A therapist walks behind a patient in an exoskeleton and steadies them by two upright handles on the flat back panel, which also serve to lift the empty unit. Design the handle; we need 200 a year. With the lower fixing as datum, the upper one is 170 mm above it, both on the panel's face. M6 screws come through the panel from inside and reach 9 mm beyond it. A whole hand must close round the grip without touching the panel, and the pull may be 300 N in any direction. The neighbouring handle is 100 mm to the side. Hands and cleaning fluid touch it all day.

A solid 16 mm bar, bent twice, gives a full grip and needs no joints. I use 6061 in the T4 temper, which bends more readily than T6, and anodise it.

The bar's centre stands 58 mm off the panel, so 50 mm is left for fingers. Bends of 32 mm radius, twice the bar's diameter, leave 106 mm of straight grip, enough for a hand. They also leave 26 mm straight at each foot, which holds the M6 thread in a 16 mm deep hole clear of the bend.

The worst pull is sideways: 150 N a foot at 58 mm is 8.7 N m. Round the tapped hole that is 22 MPa. Each screw resists the tilt over the foot's 8 mm radius, about 1.1 kN, which an M6 takes easily. The bar is thicker than strength asks; the hand sets its size.

CAD program (build123d, mm):

```python
"""Handle."""

import math
from build123d import *

HANDLE_Z = (165, 335)
HANDLE_OUT = 58
HANDLE_D = 16
HANDLE_R = 32
X, Y, Z = Vector(1, 0, 0), Vector(0, 1, 0), Vector(0, 0, 1)
ARC = "arc"
CUT = Mode.SUBTRACT


def on(x, y, z, way=Z):
    """A place on a face, with its Z pointing out of that face."""
    return Plane((x, y, z), x_dir=Y if abs(way.X) > 0.9 else X, z_dir=way).location


def outline(*corners):
    """A sketch through corners (x, y) or (x, y, radius); (x, y, ARC) is a point on an arc between its neighbours."""
    points, runs = [Vector(*c[:2]) for c in corners], []
    for k, (corner, p) in enumerate(zip(corners, points)):
        before, after, r = points[k - 1], points[(k + 1) % len(points)], corner[2] if len(corner) > 2 else 0
        if r == ARC:
            runs.append((before, p, after))
        elif r:
            a, b = (before - p).normalized(), (after - p).normalized()
            half = math.acos(a.dot(b)) / 2
            runs.append((p + a * (r / math.tan(half)), p + (a + b).normalized() * (r / math.sin(half) - r), p + b * (r / math.tan(half))))
        else:
            runs.append((p,))
    with BuildSketch() as sketch:
        with BuildLine():
            for last, run in zip(runs[-1:] + runs, runs):
                if (run[0] - last[-1]).length > 1e-6:
                    Line(last[-1], run[0])
                if len(run) == 3:
                    ThreePointArc(*run)
        make_face()
    return sketch.sketch


def discs(d, *centres):
    with BuildSketch() as sketch:
        with Locations(*(centres or [(0, 0)])):
            Circle(d / 2)
    return sketch.sketch


def turned(*profile, at=Pos(), mode=Mode.ADD):
    """Revolves corners (radius, z) about Z."""
    revolve(at * (Plane.XZ * outline(*profile)), Axis.Z.located(at), mode=mode)


def holes(places, d, depth, mouth=0):
    """Holes into the faces at these places; mouth is the diameter of a 90 degree countersink."""
    rim = [(d / 2, (d - mouth) / 2), (mouth / 2, 0)] if mouth else [(d / 2, 0)]
    with BuildPart() as drill:
        turned((0, 0), (0, -depth), (d / 2, -depth), *rim)
    with Locations(*places):
        add(drill.part, mode=CUT)


with BuildPart() as part:
    span = HANDLE_Z[1] - HANDLE_Z[0]
    with BuildLine() as line:
        FilletPolyline((0, 0, 0), (0, HANDLE_OUT, 0), (0, HANDLE_OUT, span), (0, 0, span), radius=HANDLE_R)
    sweep(Plane.XZ * discs(HANDLE_D), line.line)
    holes([on(0, 0, z, -Y) for z in (0, span)], 6, 16)

result = part.part
```
